Epoxy stand-offs hold the low-voltage bars of a transformer, and each needs a metal thread cast into both of its ends. A stand-off is 60 mm long and 36 mm in diameter at the ends, and the two threads must stay insulated from each other for a 3 kV test. From the end face as datum, an M10 bolt reaches 15.3 mm in and clamps a flat 5 mm bar or bracket against that face at about 20 N m. The resin is poured round the piece and must hold it against pull and twist. With ten in each transformer, 3,000 are needed a year.

Free-cutting brass suits a small threaded part made by the thousand: it turns and taps cleanly and doesn't rust in the resin. The insert is a 16 mm bar turned to 26 mm long. Two of them leave 8 mm of solid epoxy between their tails, ample for 3 kV, and 10 mm of resin surrounds each.

The M10 thread is 18 mm deep, so the bolt's 15.3 mm never bottoms. The drilling goes 3 mm further for chips and stays closed at the tail, which keeps resin out.

A groove 1 mm deep and 4 wide locks the insert against pull. It starts 18 mm from the face, just where the thread ends, so 2.75 mm of wall remains under it. The outside is knurled against twist before casting. The tail edge is rounded to 2 mm, because a sharp one would start cracks in the epoxy.

CAD program (CadQuery, mm):

```python
"""Post insert."""

from math import radians, tan
import cadquery as cq

MOUTH = 0.3
THREAD = {6: (1, 5), 8: (1.25, 6.8), 10: (1.5, 8.5), 12: (1.75, 10.2)}  # pitch, tap drill
INSERT_D = 16
POST_INSERT_L = 26
INSERT_GROOVE = (1, 18, 4)  # depth, distance from the face and width
INSERT_THREAD_L = 18
INSERT_CHIP_ROOM = 3
INSERT_TAIL_R = 2


def insert_body(length, diameter=INSERT_D):
    """A brass insert below its contact face at z = 0; the resin locks into its groove."""
    groove_depth, groove_at, groove_w = INSERT_GROOVE
    groove = (
        cq.Workplane("XY", origin=(0, 0, -groove_at))
        .circle(diameter)
        .circle(diameter / 2 - groove_depth)
        .extrude(-groove_w)
    )
    return (
        cq.Workplane("XY")
        .circle(diameter / 2)
        .extrude(-length)
        .faces("<Z")
        .edges()
        .fillet(INSERT_TAIL_R)
        .cut(groove)
    )


size = 10
length = POST_INSERT_L
diameter = INSERT_D
depth = INSERT_THREAD_L

drill = THREAD[size][1]
floor = depth + INSERT_CHIP_ROOM
body = insert_body(length, diameter)
bore = (
    cq.Workplane("XZ")
    .polyline([(0, 0), (0, -floor - drill / 2 / tan(radians(59))), (drill / 2, -floor), (drill / 2, -depth),
               (size / 2, -depth), (size / 2, -MOUTH), (size / 2 + MOUTH, 0)])
    .close()
    .revolve(360, (0, 0, 0), (0, 1, 0))
)

result = body.cut(bore)
```
